- **Job:** the soft lower half of a vacuum gripper. When air is drawn from the space above it, it must close on a bottle neck from the sides; when vented, it must open by itself.
- **Datum:** the seam with the cap above, z = 0, up positive. The cap is 47 mm across there.
- **Joint:** a ring-shaped slot opens downward at the seam, 43.5 mm outside and 4.25 mm deep. Its inner side is a stiff plate of 39.5 mm, starting at z = 1.
- **Roof of the chamber:** the plate is dished, from 36 mm across at z = 1 to 24 mm across at z = 6.5.
- **Work:** round; 250 g at 40 mm across, 170 g at 30 mm and 130 g at 20 mm, held against three times its weight.
- **Vacuum:** up to 0.7 bar.
- **Room:** 70 mm across, down to z = −45.
- **Duty:** food contact, no scratching, two million picks a year.
- **Quantity:** 3,000 a year.

One piece has to be seal, hinge, return spring and finger, so it is moulded in food-grade silicone of 60 Shore A. A closed membrane, 2.8 mm thick and bulging 4.2 mm downward, spans a 60 mm ring. Vacuum lifts its centre and tips the four fingers on its rim inward.

The fingers are 21.5 mm long against a membrane radius of 26.7 mm, so the tips travel a little less than the centre. Their pads lie on a 48 mm circle, 4 mm clear of the largest work on each side. At 30° wide, all four still reach 20 mm work before their corners meet. Five ribs, 0.3 mm high, give each pad bite. Fillets of 1.5 mm ease the finger roots and the chamber's flexing corners.

The wall is 3.3 mm thick, so that the wide ring doesn't fold flat. A lip 1.5 mm thick and 4 mm high leaves 0.25 mm for adhesive on each side. Compression moulding suits the undercut: the 40 mm mouth stretches by a third over the 53.4 mm core. Grip and life need testing.

The model, in build123d:

```python
"""Finger body. One silicone moulding: the chamber's wall and membrane with the four fingers."""

import math
from typing import NamedTuple
from build123d import *

class Cup(NamedTuple):
    ring_d: float
    ring_h: float
    dome_h: float
    finger_angle: float
    wall: float


EDGE = 0.2  # margin in radius for picking the finger roots' edges
LARGE = Cup(ring_d=60, ring_h=5.5, dome_h=4.2, finger_angle=30, wall=3.3)  # the wide ring's wall must not fold flat at full vacuum
BODY_H = 35.5  # finger tips to the seam
FINGERS = 4
FINGER_L = 21.5
FINGER_T = 6
ROOT_R = 1.5
RIBS = 5
RIB_PITCH = 0.9
RIB_H = 0.3
MEMBRANE_T = 2.8
KNEE_DROP = 0.6  # the cone begins so much lower inside than outside
CHAMBER_R = 1.5  # fillet of the flexing corner
LIP_ID = 40
LIP_OD = 43
LIP_H = 4
LIP_LEAD = 0.5
CAP_D = 47


def corners_at(sketch, *points):
    """The sketch's vertices at these (r, z) places."""
    return [v for v in sketch.vertices() if any(math.dist((v.X, v.Y), p) < 1e-4 for p in points)]


def dome_z(cup, r):
    """Height of the membrane's outer face at radius r."""
    sphere = ((cup.ring_d / 2) ** 2 + cup.dome_h**2) / (2 * cup.dome_h)
    return FINGER_L - cup.dome_h + sphere - math.sqrt(sphere**2 - r**2)


def finger_bearing(k):
    """Direction of finger k from the cup's x axis."""
    return (k + 0.5) * 360 / FINGERS


def chamber(cup):
    """The vacuum chamber's room, from the membrane up to the top of the lip."""
    wall, mouth, top = cup.ring_d / 2 - cup.wall, LIP_ID / 2, BODY_H + LIP_H
    floor = [(r, dome_z(cup, r) + MEMBRANE_T) for r in (0, wall / 2, wall)]
    knee = (wall, FINGER_L + cup.ring_h - KNEE_DROP)
    with BuildPart() as room:
        with BuildSketch(Plane.XZ) as outline:
            with BuildLine():
                ThreePointArc(*floor)
                Polyline(floor[-1], knee, (mouth, BODY_H), (mouth, top), (0, top), floor[0])
            make_face()
            fillet(corners_at(outline, floor[-1], knee, (mouth, BODY_H)), CHAMBER_R)
        revolve()
    return room.part


def finger_sector(cup):
    """One finger on the +x side: a sector of a ring with a ribbed pad at the tip and a spherical hollow above it."""
    rim = cup.ring_d / 2
    pad = rim - FINGER_T
    grooves = [(pad + RIB_H, k * RIB_PITCH) for k in range(RIBS + 1)]
    # The hollow's centre lies on the axis, equally far from the last groove and from the membrane above the pad
    low, high = grooves[-1], (pad, dome_z(cup, pad))
    centre = (math.hypot(*high) ** 2 - math.hypot(*low) ** 2) / (2 * (high[1] - low[1]))
    ball = math.dist(low, (0, centre))
    root = (math.sqrt(ball**2 - (FINGER_L - centre) ** 2), FINGER_L)
    with BuildPart() as sector:
        with BuildSketch(Plane.XZ.rotated((0, 0, -cup.finger_angle / 2))):
            with BuildLine():
                Polyline(root, (rim - cup.wall, FINGER_L + 1), (rim, FINGER_L + 1), (rim, 0), grooves[0])
                for start, end in zip(grooves, grooves[1:]):
                    SagittaArc(start, end, RIB_H)
                ThreePointArc(low, (ball, centre), root)
            make_face()
        revolve(revolution_arc=cup.finger_angle)
    return sector.part


def finger_skin(cup):
    """Dome, ring, cone and lip with four fingers, the chamber still full; the tips stand on z = 0."""
    rim, lip, top = cup.ring_d / 2, LIP_OD / 2, BODY_H + LIP_H
    dome = [(r, dome_z(cup, r)) for r in (0, rim / 2, rim)]
    with BuildPart() as skin:
        with BuildSketch(Plane.XZ):
            with BuildLine():
                ThreePointArc(*dome)
                Polyline(dome[-1], (rim, FINGER_L + cup.ring_h), (CAP_D / 2, BODY_H), (lip, BODY_H),
                         (lip, top - LIP_LEAD), (lip - LIP_LEAD, top), (0, top), dome[0])
            make_face()
        revolve()
        with PolarLocations(0, FINGERS, finger_bearing(0)):
            add(finger_sector(cup))
        membrane = skin.faces().filter_by(GeomType.SPHERE).sort_by(SortBy.AREA)[-1]
        roots = [e for e in membrane.edges() if rim / 2 < math.hypot(e.center().X, e.center().Y) < rim - FINGER_T + EDGE]
        fillet(roots, ROOT_R)
    return skin.part


cup = LARGE

with BuildPart() as body:
    add(finger_skin(cup))
    add(chamber(cup), mode=Mode.SUBTRACT)

result = body.part
```
